A small two-stroke engine has a silencer on each side of a helicopter's tail boom, and each needs an outlet that turns the hot, oily gas away from the boom. The silencer ends in an aluminium cone, 1 mm thick, with a 14.1 mm hole on its axis. About 50 mm behind the cone's end, a brace tube passes 29 mm inboard of that axis and 61 mm below it, and the gas must not blow on it. The outlet is fixed only at the cone and shakes with the engine. Left and right sides mirror each other, and 240 outlets are needed a year.

A tube of 14 mm fits the cone's hole, and with a 1 mm wall it matches the cone's thickness for welding. I use 6063, which bends well when soft and welds to the cone.

One bend of 75 degrees turns the gas almost square to the silencer. Because the part lies in one plane, it can be welded in at any angle round the axis: pointed down and outward, it blows away from the brace. The same piece then serves both sides.

The bend's radius is 28 mm, twice the diameter, which a thin tube takes without kinking. The first straight leg is 22 mm, enough to push 8 mm into the cone and leave 14 mm for the weld. The second is 42 mm and carries the outlet clear. A longer one would load the weld more as it shakes.

The model, in build123d:

```python
"""Tail pipe, from its inner end, which lies 8 mm inside the cone.

X runs backward along the silencer's axis. The bend turns toward +Z, which points down and outward once the pipe is welded in.
"""

from build123d import *

PIPE_WALL = 1
STINGER_D = 14
STINGER_R = 28
STINGER_BEND = 75
STINGER_LEGS = (22, 42)


def tube_section(path, diameter, wall):
    with BuildSketch(Plane(path @ 0, z_dir=path % 0)) as section:
        Circle(diameter / 2)
        Circle(diameter / 2 - wall, mode=Mode.SUBTRACT)
    return section.sketch


diameter = STINGER_D
wall = PIPE_WALL
legs = STINGER_LEGS
bends = (STINGER_BEND,)
radius = STINGER_R

with BuildPart() as tube:
    with BuildLine(Plane.XZ) as path:
        line = Line((0, 0), (legs[0], 0))
        for leg, bend in zip(legs[1:], bends):
            arc = JernArc(line @ 1, line % 1, radius, bend)
            line = Line(arc @ 1, arc @ 1 + (arc % 1) * leg)
    sweep(tube_section(path.wire(), diameter, wall), path.wire())

result = tube.part
```
